Rain runs down the back of our robot and drops through the gap where the body shell meets the rear deck. Right below are the batteries, so I need something to catch that water and lead it aside.

Zero is the shell's lower edge, at its inner face, on the robot's centre line; y runs rearward and z up. The shell is 3 mm ASA, flat to about x ±148, then curving forward. The gap in the deck is 2 mm wide, just behind the shell's outer face. Batteries reach x ±115. Water may fall between x 175 and 220 on either side, into the wheel wells. Behind the inner face there are 33 mm free.

Fix it to the shell without holes that show outside. Two a year.

A folded channel does this with two bends. I take 2 mm 5052 sheet, laser-cut and folded, which doesn't rust and needs no paint where nobody sees it.

The front wall rises 30 mm above the shell's edge and is bonded to its inner face, so nothing shows outside. That tall part is only 290 mm long and stays on the flat of the shell. Beyond it the wall stops 2 mm below the edge and clears the curved corners.

The channel is 26 mm wide and 15 mm deep inside. It lies under both the shell's edge and the deck gap, and reaches 28 mm back out of the 33 mm free.

It is 370 mm long with open ends at x ±185, past the batteries and inside the wells. The floor is level, so a film of water will stay in it.

The part in CadQuery (millimetres):

```python
"""Gutter, drawn where it lies in the robot: the brief's zero, the shell's lower edge at its inner face, is at y 92, z 619."""

import cadquery as cq

SHELL_WALL = 3
WAIST_Z = 619
BACK_Y = 95
GLUE = 0.15
GUTTER_HALF, GUTTER_W, GUTTER_Z = 185, 28, WAIST_Z - 18
THIN_BEND_R = 2
SHEET = 2


def block(x0, x1, y0, y1, z0, z1):
    return (
        cq.Workplane("XY")
        .box(abs(x1 - x0), abs(y1 - y0), abs(z1 - z0))
        .translate(((x0 + x1) / 2, (y0 + y1) / 2, (z0 + z1) / 2))
    )


GUTTER_Y = BACK_Y - SHELL_WALL - GLUE - 1


def make_gutter():  # under the back shell's foot: it takes the water of back and deck past the batteries to the wheel wells
    t = SHEET / 2
    front_y = GUTTER_Y + GUTTER_W
    outside = (
        block(-GUTTER_HALF, GUTTER_HALF, GUTTER_Y - t, front_y + t, GUTTER_Z - t, WAIST_Z + 30)
        .edges("|X and <Z")
        .fillet(THIN_BEND_R + SHEET)
    )
    channel = (
        block(-GUTTER_HALF - 5, GUTTER_HALF + 5, GUTTER_Y + t, front_y - t, GUTTER_Z + t, WAIST_Z + 40)
        .edges("|X and <Z")
        .fillet(THIN_BEND_R)
    )
    gutter = outside.cut(channel)

    # the front wall is lower than the back one
    gutter = gutter.cut(
        block(-GUTTER_HALF - 5, GUTTER_HALF + 5, front_y - 5, front_y + 5, WAIST_Z - 2, WAIST_Z + 40)
    )

    # the back wall is cut down at both ends
    for s in (1, -1):
        gutter = gutter.cut(
            block(s * (GUTTER_HALF - 40), s * 200, GUTTER_Y - 5, GUTTER_Y + 5, WAIST_Z - 2, WAIST_Z + 40)
        )
    return gutter


result = make_gutter()
```
